This part holds a robot's wrist drive on the end plate of the forearm. Take the plate's face and the forearm axis as datum. The plate has a 22 mm centring bore, M5 screws at y = ±16.5 and 4 mm dowels at (−9, −15) and (9, 15). The drive's axis lies along y, 106 mm up; its mounting face is at y = 33, with a 64 mm nose and, at 36 mm radius, six M3 threads, two 3 mm dowels and the heads of three M3 screws of its own, which stand 3 mm proud, and its 78 mm body runs back to y = −35. Cooling drums, 58 mm across and 50 mm high, stand at x = ±45. A lead with a 17 × 8.2 mm plug comes up the forearm axis. The drive reacts with 30 Nm at peak, and the hand and load weigh 80 N at its axis. 100 a year.

The drums leave a gap of 90 − 58 = 32 mm, and the drive needs a ring wider than its 78 mm body. So the post starts 28 mm wide, clears each drum by 2 mm, and widens only from the level of their tops to an 84 mm ring, 6 mm thick.

It is milled from one block of 7075-T6. The ring stands to one side at y = 33, which puts the drive's body nearly central over the forearm. An 8 mm foot reaches back under it, and two 2.5 mm side ribs tie foot and upright together. They end 3 mm below the drive.

At the foot the moment is 30 + 80 × 0.106 = 38.5 Nm. It rocks the post over half its width, so each M5 takes 38.5/(2 × 0.014) = 1.4 kN.

An 18 × 9 mm slot through the foot passes the plug. The pocket between the ribs has 6.5 mm corners for the cutter.

The part in build123d (millimetres):

```python
"""Wrist post. Here z counts from the elbow's level, so the end plate's face is at z = 352; x and y are the brief's."""

import math
from dataclasses import dataclass
from build123d import *

FOREARM = 458
CLEAR = {3: 3.4, 4: 4.5, 5: 5.5, 6: 6.6}
COUNTERBORE = {3: (6, 3.2), 4: (7.5, 4.2), 6: (11, 8.2)}
LEAD_IN = 0.4
CUTTER_CORNER, NECK_RADIUS = 6.5, 10  # inside corners of deep pockets, and where a ring grows from its stem
SLIP = 0.04
PIN_ROOM = 0.03  # the holes that slip over a set of m6 dowels are reamed this much over size
SUN_TEETH = 12
PLANET_TEETH = 48
REGISTER = 1.2
RETAINER = 2.5
SHOULDER = 1.5  # behind the output bearing
WASHER = 0.5
WASHER_OD = 12
END_PLAY = 0.1
CAGE_PLATE = 3
PARTITION = 1
PARTITION_DEPTH = 3.7
PARTITION_RIM = 0.6
HUB_DISC = 2.3
HUB_RECESS = 1.5
OVERHANG = 2.5
BALL_WIDTH = 5
BALL_DEPTH = 11
MOUNT_ANGLES, CASE_ANGLES, DOWEL_ANGLES = range(0, 360, 60), (30, 150, 270), (90, 210)
CASE_DOWEL = 3
PILOT_LENGTH = 2
KEY = 4
KEY_DEPTH = 5
KEY_HOLE = KEY + PIN_ROOM
CASE_DOWEL_HOLE = CASE_DOWEL + PIN_ROOM
CORD = 1.5
CAP_SKIRT = 5
CAP_HEIGHT = 14.5


@dataclass(frozen=True)
class Size:
    """One size of actuator."""

    name: str
    outside: float
    bolt_radius: float
    motor_room: float
    module: float
    face: float
    planet_hole: tuple  # diameter, radius
    planet_web: tuple  # bore of the rim, thickness
    ring_slot: tuple  # they lighten the ring gear and the bearing ring between the screws: length, width, radius
    register: float  # the ring gear's spigot in the bearing ring
    roller: tuple  # crossed-roller bearing: bore, outside, width
    seal: tuple  # lip seal: bore, outside
    nose: float
    cheek: float  # thickness of the ring that the actuator is screwed to
    boss: float  # the output's face
    clamp: tuple  # screws in the output disc: radius, number
    carrier_pocket: tuple  # diameter, radius
    shaft: float  # in its bearings; it is 0.5 thicker in the hub and 1 in the seal
    ball: float  # outside of the rotor's bearings
    hub_boss: float
    sleeve: float
    vent: tuple  # holes in the sleeve: diameter, radius
    stator: float
    magnets: tuple  # rotor ring: bore, outside
    stack: float
    ribs: int
    post_radius: float
    crown: tuple  # cap: diameter of the flat top, radius of the shoulder
    dish: float
    lengths: tuple  # planet pin, cage screw, case dowel, case screw, mounting screw

    orbit = property(lambda s: s.module * (SUN_TEETH + PLANET_TEETH) / 2)
    output = property(lambda s: s.cheek + 1)
    roller_back = property(lambda s: -RETAINER - s.roller[2])
    gear_front = property(lambda s: s.roller_back - SHOULDER)
    planet_front = property(lambda s: s.gear_front - WASHER - END_PLAY)
    front = property(lambda s: s.gear_front - s.face - 1)
    ring_front = property(lambda s: s.gear_front - REGISTER)
    ring_back = property(lambda s: s.front - REGISTER)
    rebate = property(lambda s: s.motor_room + 2 * PARTITION_RIM)
    cage_floor = property(lambda s: s.planet_front - s.face - END_PLAY - WASHER)
    cage_back = property(lambda s: s.cage_floor - CAGE_PLATE)
    cage = property(lambda s: 2 * s.post_radius + 9)
    cage_bore = property(lambda s: 2 * s.orbit - WASHER_OD - 1)
    planet_room = property(lambda s: s.module * (PLANET_TEETH + 2) + 1)
    shaft_seal = property(lambda s: (s.shaft + 1, s.shaft + 5))
    partition = property(lambda s: s.front - PARTITION_DEPTH)
    sun_back = property(lambda s: s.partition + 0.3)
    hub_front = property(lambda s: s.partition - PARTITION - 0.5)
    hub_seat = property(lambda s: s.hub_front - HUB_RECESS)
    hub_back = property(lambda s: s.hub_front - HUB_DISC)
    stack_front = property(lambda s: s.front - 11)
    stack_back = property(lambda s: s.stack_front - s.stack)
    floor = property(lambda s: s.stack_back - OVERHANG - 1)
    back = property(lambda s: s.floor - CAP_SKIRT)
    ball_back = property(lambda s: s.back + BALL_DEPTH)
    ball_front = property(lambda s: s.ball_back + 2 * BALL_WIDTH)
    cord_bore = property(lambda s: s.outside - 6)
    cap_bore = property(lambda s: s.cord_bore + 1.6 * CORD)
    board_room = property(lambda s: s.outside - 10)
    cap_top = property(lambda s: s.back - CAP_HEIGHT)


SMALL = Size("Small", outside=78, bolt_radius=36, motor_room=66, module=0.6, face=6, planet_hole=(4.6, 9), planet_web=(24, 2.5), ring_slot=(12, 3.3, 35.9), register=67.2,
             roller=(50, 66, 8), seal=(54, 60), nose=64, cheek=6, boss=50, clamp=(21, 6), carrier_pocket=(7, 16), shaft=5, ball=14, hub_boss=11, sleeve=36,
             vent=(7, 12.5), stator=59, magnets=(60, 65), stack=15, ribs=4, post_radius=20.5, crown=(68, 7), dish=65, lengths=(22, 12, 26, 25, 30))
CABLE_SLOT = (18, 9)
GROMMET = 12
SMALL_RING = 84
FORE_TUBE_TO = 342
SPIGOT_FLANGE = 4
PLATE_FROM, PLATE_THICKNESS = FORE_TUBE_TO + SPIGOT_FLANGE, 6
PLATE_TO = PLATE_FROM + PLATE_THICKNESS
PLATE_PILOT, WRIST_SCREWS, WRIST_KEYS = 22, [(0, -16.5), (0, 16.5)], [(-9, -15), (9, 15)]
PITCH_FACE = 33
POST_WIDTH, POST_FOOT, POST_TOE, POST_RIB, POST_NECK, POST_RIB_END = 28, 8, -22, 2.5, 404, 416  # between the drums


def polar(radius, angle):
    return radius * math.cos(math.radians(angle)), radius * math.sin(math.radians(angle))


def ring(radius, angles):
    return [polar(radius, a) for a in angles]


def path_of(profile):
    """A turned piece's outline. A corner is (r, z) or (r, z, chamfer); a lone number is the radius of an arc to the next corner."""
    corners = [p for p in profile if isinstance(p, tuple)]
    path = []
    for p in profile:
        if isinstance(p, tuple) and len(p) == 3:
            k = corners.index(p)
            here = Vector(p[:2])
            path += [here + (Vector(q[:2]) - here).normalized() * p[2] for q in (corners[k - 1], corners[(k + 1) % len(corners)])]
        else:
            path.append(Vector(p) if isinstance(p, tuple) else p)
    return path


def section(profile):
    path = path_of(profile)
    with BuildSketch(Plane.XZ) as sketch:
        with BuildLine():
            for k, p in enumerate(path):
                after = path[(k + 1) % len(path)]
                if not isinstance(p, Vector):
                    RadiusArc(path[k - 1], after, p)
                elif isinstance(after, Vector):
                    Line(p, after)
        make_face()
    return sketch.sketch


def drill(points, d, start, end, plane=Plane.XY):
    """Round holes along the plane's normal, between two heights."""
    with Locations(*[plane.location * Pos(x, y, (start + end) / 2) for x, y in points]):
        Cylinder(d / 2, abs(end - start), mode=Mode.SUBTRACT)


def lead_in(point, d, mouth, way, plane=Plane.XY):
    """The chamfer at the mouth of a bore that runs on in the direction way."""
    radii = (d / 2 + LEAD_IN, d / 2)[::way]
    with Locations(plane.location * Pos(*point, mouth + way * LEAD_IN / 2)):
        Cone(*radii, LEAD_IN, mode=Mode.SUBTRACT)


def oblong(size, z, plane=Plane.XY):
    """A slot's outline, long along the plane's y."""
    with BuildSketch(plane.offset(z)) as sketch:
        SlotOverall(*size, rotation=90)
    return sketch.sketch


def pilot(d, start, way, plane=Plane.XY):
    """A centring spigot on the plane's origin."""
    r = (d - SLIP) / 2
    shape = section([(0, start), (r, start), (r, start + way * PILOT_LENGTH, LEAD_IN), (0, start + way * PILOT_LENGTH)])
    revolve(plane.location * shape, Axis(plane.origin, plane.z_dir))


def actuator_seat(s, plane=Plane.XY, thickness=0):
    """What an actuator is screwed to: the bore for its nose, its screws, room for its own screws' heads, and its dowels."""
    top = thickness or s.cheek
    drill([(0, 0)], s.nose, 0, top, plane)
    lead_in((0, 0), s.nose, 0, 1, plane)
    drill(ring(s.bolt_radius, MOUNT_ANGLES), CLEAR[3], 0, top, plane)
    drill(ring(s.bolt_radius, MOUNT_ANGLES), COUNTERBORE[3][0], s.cheek - COUNTERBORE[3][1], top, plane)
    drill(ring(s.bolt_radius, CASE_ANGLES), COUNTERBORE[3][0], 0, top, plane)
    drill(ring(s.bolt_radius, DOWEL_ANGLES), CASE_DOWEL_HOLE, 0, top, plane)


def tangent(point, centre, radius, side):
    """Where a line from the point touches the circle."""
    dx, dy = point[0] - centre[0], point[1] - centre[1]
    x, y = polar(radius, math.degrees(math.atan2(dy, dx) + side * math.acos(radius / math.hypot(dx, dy))))
    return centre[0] + x, centre[1] + y


PITCH_SEAT = Plane((0, PITCH_FACE, FOREARM), x_dir=(0, 0, 1), z_dir=(0, 1, 0))

top = PLATE_TO + POST_FOOT
with BuildPart() as part:
    with BuildSketch(PITCH_SEAT) as paddle:
        Circle(SMALL_RING / 2)
        heel, neck = PLATE_TO - FOREARM, (POST_NECK - FOREARM, POST_WIDTH / 2)
        x, y = tangent(neck, (0, 0), SMALL_RING / 2, -1)
        Polygon((x, y), neck, (heel, neck[1]), (heel, -neck[1]), (neck[0], -neck[1]), (x, -y), align=None)
        fillet([v for v in paddle.vertices() if abs(v.X - neck[0]) < 0.01], NECK_RADIUS)
    extrude(amount=SMALL.cheek)
    with BuildSketch(Plane.YZ):
        Polygon((POST_TOE, PLATE_TO), (PITCH_FACE, PLATE_TO), (PITCH_FACE, POST_RIB_END), (0, POST_RIB_END), (POST_TOE, top), align=None)
    extrude(amount=POST_WIDTH / 2, both=True)
    with BuildSketch(Plane.XZ.offset(-PITCH_FACE)):
        with Locations((0, top)):
            RectangleRounded(POST_WIDTH - 2 * POST_RIB, SMALL_RING, CUTTER_CORNER, align=(Align.CENTER, Align.MIN))
    extrude(amount=PITCH_FACE - POST_TOE, mode=Mode.SUBTRACT)
    pilot(PLATE_PILOT, PLATE_TO, -1)
    extrude(oblong(CABLE_SLOT, top), -GROMMET, mode=Mode.SUBTRACT)
    drill(WRIST_SCREWS, CLEAR[5], PLATE_TO, top)
    drill(WRIST_KEYS, KEY_HOLE, PLATE_TO, PLATE_TO + KEY_DEPTH + 1)
    actuator_seat(SMALL, PITCH_SEAT)

result = part.part
```
